Background: the left end of a laboratory instrument is a double wall with an opening cut in it, and the cut leaves raw edges and a view into the gap. One straight stretch of that edge needs a finishing piece.

Requirements:
- The stretch is 67 mm long and slopes at 17°. Other finishing pieces adjoin both ends.
- The outer panel's face is the datum. The inner wall lies 30 to 32 mm behind it.
- The inner wall's cut edge is the upper one; the outer panel's edge is about 3 mm lower.
- Cover both edges and close the gap. Don't project past the inner wall, where racks move.
- Hands and sleeves brush over it; solvent (ethanol, xylene) may drip on it.
- No fasteners may show. 400 a year.

Two faces are needed: one across the gap and one down over the outer panel. That is an angle with a single fold, so I make it from 1 mm stainless 304, which stands the solvent and can be polished.

The wide leg reaches 33 mm back from the trim's outer face, so it ends flush with the inside of the inner wall. It lies just above that wall's edge, with a thin gap that silicone fills. The narrow leg lies on the outside of the panel. It is about 9.5 mm wide, of which some 5 mm lap the panel below its cut edge; that is the bonding face, and it hides any unevenness of the cut.

The wide leg is 1 mm short at each end, to stay clear of the adjoining pieces. There are no holes, since the silicone carries a piece this light. It must be a fluorosilicone sealant, because xylene swells ordinary silicone and weakens its bond.

Hands and sleeves would catch on the square edges and corners of cut sheet. A note on the drawing therefore has all edges broken by 0.3 mm on the flat blank, before it is folded and polished. The free corners are rounded to 1 mm: the two at the back of the wide leg, the two on the lower edge of the narrow leg, and the narrow leg's top corner at the low end of the slope, which stands almost 1 mm out past the end of the fold. At the high end the top corner stands out by only 0.2 mm, and the edge break takes it off.

CAD program (FreeCAD, mm):

```python
"""Lower trim."""

import math
import FreeCAD as App
import Part
from FreeCAD import Vector

COVER_T = 1
LEFT_IN = 32
CORNER_R = 1  # besides, all edges are broken by 0.3 on the flat blank
LOWER_TRIM = [(338, 327), (274, 347), (274, 337), (335, 318)]
Y = Vector(0, 1, 0)


def flange(start, end, inward, up, t, high):
    """A square flange along the outer corner line from start to end."""
    def at(x, y):
        return start + inward * x + up * y

    outer = 2 * t - 2 * t * math.sqrt(0.5)
    inner = 2 * t - t * math.sqrt(0.5)
    section = Part.Wire([
        Part.makeLine(at(0, high), at(0, 2 * t)),
        Part.Arc(at(0, 2 * t), at(outer, outer), at(2 * t, 0)).toShape(),
        Part.makeLine(at(2 * t, 0), at(3 * t, 0)),
        Part.makeLine(at(3 * t, 0), at(3 * t, t)),
        Part.makeLine(at(3 * t, t), at(2 * t, t)),
        Part.Arc(at(2 * t, t), at(inner, inner), at(t, 2 * t)).toShape(),
        Part.makeLine(at(t, 2 * t), at(t, high)),
        Part.makeLine(at(t, high), at(0, high)),
    ])
    return Part.Face(section).extrude(end - start)


def rounded(form, way, corners):
    """The sheet with these corners rounded; way leads from them through its thickness."""
    middles = [corner + way * (COVER_T / 2) for corner in corners]
    edges = [e for e in form.Edges if any((e.CenterOfMass - m).Length < 0.01 for m in middles)]
    return form.makeFillet(CORNER_R, edges)


a, b, c, d = [Vector(x, -COVER_T, z) for x, z in LOWER_TRIM]
along = (b - a).normalize()
inward = along.cross(Y)


def inset(corner, neighbour):
    """The point on the side from corner to neighbour where the flat sheet starts, 0.5 past the bend."""
    side = neighbour - corner
    return corner + side * (2.5 * COVER_T / side.dot(inward))


sheet = Part.Face(Part.makePolygon([inset(a, d), inset(b, c), c, d, inset(a, d)])).extrude(Y * COVER_T)
sheet = rounded(sheet, Y, [inset(a, d), c, d])
wide_leg = flange(a + along, b - along, inward, Y, COVER_T, LEFT_IN + COVER_T)
wide_leg = rounded(wide_leg, inward, [end + Y * (LEFT_IN + COVER_T) for end in (a + along, b - along)])
piece = sheet.fuse(wide_leg)

result = piece.removeSplitter()
Part.show(result)
```
